- Guides a sprung slider that locks a drone's removable wing. A thumb works it from above.
- Datum: the stud's axis where it meets the rib's face, y into the wing; x along the skin, z up.
- The rib is 3 mm plywood. Two 2.9 × 13 mm tapping screws come through it at x = ±34, z = 0.
- The upper skin's inside is at z = 15.7 at the rib at x = ±38, and bows up to 2.7 mm higher between; it falls up to 0.21 mm per mm of y. Its opening is 57 mm along x and reaches from the rib to y = 13.
- Slider: 5 mm thick, 17.6 mm high, 55.5 mm long, sliding on the rib. It travels 4.5 mm and must stop at both ends. Its 21 mm wide grip rises to z = 14.4.
- A 5 mm spring in the slider's end pushes with 6 to 12 N.
- The stud has an 8 mm head and reaches y = 16.7. Entering, it pushes the slider inward with up to 20 N.
- Dusty; 800 a year.

The housing has to guide, stop and cover a small slider under a sloping skin. With the rib closing one side, it can be a block with an open pocket, printed in PA12 powder. That needs no draft or side cores, and the powder falls out.

The pocket is 60 mm long: the slider's 55.5 plus 4.5 of travel, so its ends are the stops and one end also seats the spring. It is 5.4 mm deep and 18 mm high, in each case 0.4 mm more than the slider.

Above it, a well 57 × 13 mm and 4.2 mm deep at the rib lets a thumb reach the grip, which slides in a 27 mm opening. The top starts 0.7 mm under the skin at the rib and slopes down 2.8 mm to follow it. The skin falls up to 3.15 mm over the same 15 mm, which leaves 0.7 + 2.8 − 3.15 = 0.35 mm over the back edge.

A 9.5 mm hole right through clears the stud's head and point. The body is 76 mm long, giving the screws their 2.3 mm pilot holes beyond the pocket. Recesses in the back leave a 1.9 mm wall behind the slider and save nylon.

CAD program (CadQuery, mm):

```python
"""Latch housing. Screwed to the root rib, which closes its pocket; the finger well shows through the skin. Here z = 0 is the body's top edge at the rib, 15 above the stud's axis."""

import cadquery as cq

LATCH_SLOT = (57, 13)
LATCH_HALF, LATCH_DEPTH, LATCH_SCREW_X, STUD_Z = 38, 27, 34, -15
SLIDER, SLIDER_HEIGHT, SLIDER_PLAY, SLIDER_TRAVEL = 5, 17.6, 0.4, 4.5
SLIDER_HOLE = 9.5

CREST = 21  # the slider's thumb grip
SPRING_END = 30

window = (CREST + SLIDER_TRAVEL) / 2 + 0.8

housing = (
    cq.Workplane("YZ")
    .polyline([(0, -LATCH_DEPTH), (15, -LATCH_DEPTH), (15, -2.8), (0, 0)])
    .close()
    .extrude(LATCH_HALF, both=True)
)

slot = cq.Workplane("XY", origin=(0, 0, -4.2)).box(*LATCH_SLOT, 5.2, centered=(True, False, False))

pocket = (
    cq.Workplane("XZ", origin=(0, 0, STUD_Z))
    .rect(2 * SPRING_END, SLIDER_HEIGHT + SLIDER_PLAY)  # its ends stop the slider, in line with the spring
    .extrude(-SLIDER - SLIDER_PLAY)
)
opening = (
    cq.Workplane("XZ", origin=(0, 0, STUD_Z / 2))
    .rect(2 * window, -STUD_Z)
    .extrude(-SLIDER - SLIDER_PLAY)
)

stud_hole = cq.Workplane("XZ", origin=(0, 0, STUD_Z)).circle(SLIDER_HOLE / 2).extrude(-20)
screw_holes = (
    cq.Workplane("XZ", origin=(0, 0, STUD_Z))
    .pushPoints([(LATCH_SCREW_X, 0), (-LATCH_SCREW_X, 0)])
    .circle(2.3 / 2)
    .extrude(-20)
)

recesses = (
    cq.Workplane("XZ", origin=(0, SLIDER + 2.3, (-LATCH_DEPTH + 2 - 6.5) / 2))
    .pushPoints([(18, 0), (-18, 0)])
    .rect(29 - 7, LATCH_DEPTH - 2 - 6.5)
    .extrude(-(16 - SLIDER - 2.3))
)

result = (
    housing.cut(slot)
    .cut(pocket)
    .cut(opening)
    .cut(stud_hole)
    .cut(screw_holes)
    .cut(recesses)
)
```
